The body is the stem of a removable bolt that clamps welding table parts. Heights are above the plane on which its four jaws stand.

- Enters 16.0 mm holes with 0.1 mm play at most; takes 50 kN shear there and 4 kN tension
- Jaws at 90°, 8.8 mm wide and 5.85 high, fold to between 4.5 and 7.9 mm from the axis; each presses 1,000 N down, and 1,000 N inward below height 1.3
- A 3 mm ball slides radially behind each jaw, at 3.4
- A ring of 1.5 mm cord, 12.9 mm inside, circles the jaws at 1.9 to 2.8
- Spindle: 5.9 mm stem up to height 16, M8 x 1.25 from 17 to 34, 45° shoulder at 36.2 up to a 6 mm shaft; moves 2.7 down, 3.9 up
- Two 2.5 x 8 mm cross pins at 41.5, 4.4 mm off axis, keep it captive
- A collar with a 10 x 14.8 mm hole, flared to 16.4 mm over its lowest 0.6 mm, slides above 37 without turning
- The handwheel stops on the body at 45.3
- 2,000 a year

The shank has to fit closely and carry the shear, so I turn it from 42CrMo4, harden it and grind it to 15.96 mm. Around the M8 thread 150 mm² remain, and 50 kN gives 334 MPa.

Four pockets, 6 mm high, have flat floors 4.5 mm from the axis for the jaws to fold and bear on. Their walls flare at 45° and leave 2.2 mm lands between them. A relief of 12.4 mm diameter lets the ring cross those lands. The ball holes are 3.1 mm; at their height about 36 mm² carry the 4 kN, at 110 MPa.

The bore is 6 mm for the stem, then tapped over 20 mm, then opened to 8.2 mm. The neck is 14.5 mm with flats at 9.9 mm, which stop the collar turning. Beside the bore the flats leave 0.85 mm of wall, so the pin holes run from flat to flat through the thick round sides.

The model, in CadQuery:

```python
"""Body. Heights are from the tip of the nose, 5 mm below the plane on which the jaws stand; only LIP_Z and HEEL_H are from that plane."""

from math import sqrt
import cadquery as cq

TABLE_HOLE, TABLE_MOUTH_R = 16, 2
GRIP_MIN = 33.3
SHANK_D, SHANK_TOP = TABLE_HOLE - 0.04, 42
NOSE_D, NOSE_R = 7.5, 1
NOSE_H = (SHANK_D - NOSE_D) / 2
NECK_D, NECK_FLATS, SHOULDER_Z, SHOULDER_R = 14.5, 9.9, 42.5, 0.2
NECK_Z = SHANK_TOP + (SHANK_D - NECK_D) / 2
JAWS = 4
LEDGE_Z, POCKET_H, POCKET_R, LAND_W = 5, 6, 1.3, 2.2
SEAT_X = 4.5  # flat floor of the pockets
SEAT_W = 2 * SEAT_X - sqrt(2) * LAND_W  # from it the walls flare at 45 degrees
RELIEF_Z, RELIEF_W, RELIEF_D, ROOT_R = 6, 2.6, 12.4, 0.5
BORE_D = 6
THREAD_D = 8
CORE_D = 6.8
CORE_Z, TAPPED_Z, CLEAR_Z, CLEAR_D = 12.5, 15, 35, 8.2  # the spindle stays over three pitches from the tap's end
BALL_Z = 8.4
BALL_HOLE_D = 3.1
PIN_D = 2.5
PIN_Z, PIN_GAP = 46.5, 0.15  # they lie from flat to flat, on both sides of the spindle and clear of it
JAW_D = 15.8
LIP_Z = 5.45
TILT = 16
HEEL_H = 1.3  # it rocks on the top of its heel: the load passes below and seats it, the ring above and folds it
COLLAR_Z = 44.7
COLLAR_H = 8.3
WHEEL_Z = COLLAR_Z + COLLAR_H
SHAFT_D = 6  # the pins lie beside this slim length, and the 45 degree shoulder under it meets their flanks
JAW_OUT = cq.Location((SEAT_X, 0, LEDGE_Z + HEEL_H), (0, 1, 0), TILT) * cq.Location((-SEAT_X, 0, -HEEL_H))
LIP = (JAW_OUT * cq.Location((JAW_D / 2, 0, LIP_Z))).toTuple()[0]
FACE_APEX = LIP[0] + LIP[2]
STACK_Z = round(FACE_APEX - TABLE_HOLE / 2 - TABLE_MOUTH_R * (2 - sqrt(2)), 1)  # underside of the clamped stack
CLAMP_SPARE = 0.4
DOWN = COLLAR_Z - STACK_Z - GRIP_MIN + CLAMP_SPARE
BODY_H = WHEEL_Z - DOWN
PIN_Y = (SHAFT_D + PIN_D) / 2 + PIN_GAP


def pocket_section(x):
    return cq.Sketch().rect(SEAT_W + 2 * (x - SEAT_X), POCKET_H).vertices().fillet(POCKET_R)


pocket = (
    cq.Workplane("YZ", origin=(SEAT_X, 0, LEDGE_Z + POCKET_H / 2))
    .placeSketch(
        pocket_section(SEAT_X),
        pocket_section(SHANK_D).moved(cq.Location((0, 0, SHANK_D - SEAT_X))),
    )
    .loft(ruled=True)
)

section = (
    cq.Sketch()
    .polygon([
        (0, 0),
        (NOSE_D / 2, 0),
        (SHANK_D / 2, NOSE_H),
        (SHANK_D / 2, SHANK_TOP),
        (NECK_D / 2, NECK_Z),
        (NECK_D / 2, BODY_H),
        (0, BODY_H),
        (0, 0),
    ])
    .vertices(cq.selectors.BoxSelector((NOSE_D / 4, -1, -1), (SHANK_D, NOSE_H + 1, 1)))
    .fillet(NOSE_R)
)
body = cq.Workplane("XZ").placeSketch(section).revolve(360, (0, 0, 0), (0, 1, 0))

# the return ring crosses the lands here
relief = (
    cq.Workplane("XZ")
    .placeSketch(
        cq.Sketch()
        .rect(SHANK_D, RELIEF_W)
        .vertices()
        .fillet(ROOT_R)
        .moved(cq.Location(((RELIEF_D + SHANK_D) / 2, RELIEF_Z + RELIEF_W / 2, 0)))
    )
    .revolve(360, (0, 0, 0), (0, 1, 0))
)
body = body.cut(relief)

for d, z in (BORE_D, 0), (CORE_D, CORE_Z), (THREAD_D, TAPPED_Z), (CLEAR_D, CLEAR_Z):
    body = body.cut(cq.Workplane("XY", origin=(0, 0, z)).circle(d / 2).extrude(BODY_H - z))

# flats that key the collar
flat = (
    cq.Workplane("XY")
    .box(SHANK_D, 2 * SHANK_D, SHANK_D, centered=(False, True, False))
    .edges("|Y")
    .fillet(SHOULDER_R)
    .translate((NECK_FLATS / 2, 0, SHOULDER_Z))
)
body = body.cut(flat).cut(flat.mirror("YZ"))

for i in range(JAWS):
    body = body.cut(pocket.rotate((0, 0, 0), (0, 0, 1), i * 360 / JAWS))

for plane in "XZ", "YZ":
    body = body.cut(
        cq.Workplane(plane).center(0, BALL_Z).circle(BALL_HOLE_D / 2).extrude(SHANK_D, both=True)
    )

pins = (
    cq.Workplane("YZ")
    .pushPoints([(-PIN_Y, PIN_Z), (PIN_Y, PIN_Z)])
    .circle(PIN_D / 2)
    .extrude(SHANK_D, both=True)
)
body = body.cut(pins)

result = body
```
